Two ducted thrusters drive a survey boat. Their propellers turn opposite ways to cancel torque; this is the left-handed one. Datum: the rotor's forward edge, positive aft.

- Rotor: 35 mm across, 0 to 20 mm. Its aft face has two M3 threads on an 18 mm circle.
- Duct bore: 78 mm.
- Streamlined bodies ahead and behind are 40 mm across; the front one ends at -1 mm and the rear one starts at 25 mm.
- Fixed arms ahead end at 2 mm.
- Motor: 0.32 N·m at 3,500 rpm, reversible. Expected thrust is 37 N.
- Silty water, with small debris that passes a 10 mm grid.
- Ten a year, replaceable on the bank.

Twisted blades at ten a year suit resin printing, which gives a smooth surface without a mould. A tough resin stands the debris better than a brittle one.

The hub is a 40 mm cup that slips over the rotor with 0.3 mm of play, so the rotor centres it. Two countersunk screws through its 3 mm end wall hold it and sit flush. It is 23 mm long and clears the rear body by 2 mm.

Three blades reach 76 mm across, 1 mm inside the duct. Their pitch is 70 mm, with a lens section that works in both directions. The chord grows to 30 mm near the tip, while the thickness falls from about 2.7 mm at the hub to 1.5 mm.

Each blade carries about 12 N at 10 mm from its root, which with the drag gives roughly 10 MPa.

The model, in build123d:

```python
"""Port propeller. z points aft; the rotor's forward edge, the brief's datum, lies at z = 16."""

import math
from build123d import *

PLAY = 0.3  # the printed bore over the rotor, on the diameter
LEAD_IN = 0.6
HUB_R = 20
ROTOR_Z, ROTOR_END, ROTOR_D, ROTOR_SCREW_R = 16, 36, 35, 9
PROP_R, PROP_PITCH, PROP_BLADES, PROP_END = 38, 70, 3, 39
CLEAR = {3: 3.4, 4: 4.5, 5: 5.5}
COUNTERSINK = 6.72  # for ISO 10642 M3
UP = (0, 0, 1)
DOWN = (0, 0, -1)
AFT = (1, 0, 0)
STARBOARD = (0, 1, 0)
ON_BASE = (Align.CENTER, Align.CENTER, Align.MIN)
UNDER = (Align.CENTER, Align.CENTER, Align.MAX)


def seat(x, y, z, way=UP):
    return Plane((x, y, z), x_dir=AFT if way[0] == 0 else STARBOARD, z_dir=way).location


def sunk(seats, depth):
    return [s * Pos(0, 0, -depth) for s in seats]


def behind(seats, depth):
    """The seats on the far face of a wall of that depth."""
    return [s * Rot(180, 0, 0) for s in sunk(seats, depth)]


def polar(radius, angle):
    return radius * math.cos(math.radians(angle)), radius * math.sin(math.radians(angle))


def ring_of(radius, count, z=0, way=UP, start=0):
    return [seat(*polar(radius, start + 360 * k / count), z, way) for k in range(count)]


PROP_SCREWS = ring_of(ROTOR_SCREW_R, 2, PROP_END)


def hole(seats, d, depth):
    with Locations(*seats):
        Cylinder(d / 2, depth, align=UNDER, mode=Mode.SUBTRACT)


def boss(seats, d, depth):
    with Locations(*seats):
        Cylinder(d / 2, depth, align=UNDER)


def lead_in(seats, d, size=LEAD_IN):
    with Locations(*seats):
        Cone(d / 2, d / 2 + size, size, align=UNDER, mode=Mode.SUBTRACT)


def tube_bore(mouth, d, depth, through=False):
    hole([mouth], d + PLAY, depth)
    lead_in([mouth] + (behind([mouth], depth) if through else []), d + PLAY)


def countersinks(seats, depth):
    hole(seats, CLEAR[3], depth)
    lead_in(seats, 3, (COUNTERSINK - 3) / 2)


def outline(points, plane=Plane.XZ):
    """A face through corner points; a point in a list of its own is the middle of an arc."""
    with BuildSketch(plane) as face:
        with BuildLine():
            for last, this, following in zip(points[-1:] + points, points, points[1:] + points[:1]):
                if isinstance(this, list):
                    ThreePointArc(last, this[0], following)
                elif not isinstance(following, list):
                    Line(this, following)
        make_face()
    return face.sketch


hand = -1

sections = ((HUB_R - 6, 20, 3), (26, 28, 2.4), (32, 30, 1.9), (PROP_R + 1, 22, 1.4))  # radius, chord, thickness
with BuildPart() as blade:
    for radius, chord, thickness in sections:
        with BuildSketch(Plane.YZ.offset(radius)):
            with Locations((0, 28)):
                lens = [(-chord / 2, -0.35), [(0, -thickness / 2)], (chord / 2, -0.35), (chord / 2, 0.35), [(0, thickness / 2)], (-chord / 2, 0.35)]
                add(outline(lens, Plane.XY), rotation=hand * math.degrees(math.atan(PROP_PITCH / (2 * math.pi * radius))))
    loft()
    Cylinder(PROP_R, PROP_END, align=ON_BASE, mode=Mode.INTERSECT)
with BuildPart() as part:
    boss([seat(0, 0, PROP_END)], 2 * HUB_R, PROP_END - ROTOR_Z)
    with PolarLocations(0, PROP_BLADES):
        add(blade.part)
    tube_bore(seat(0, 0, ROTOR_Z, DOWN), ROTOR_D, ROTOR_END - ROTOR_Z)
    countersinks(PROP_SCREWS, PROP_END - ROTOR_END)

result = part.part
```
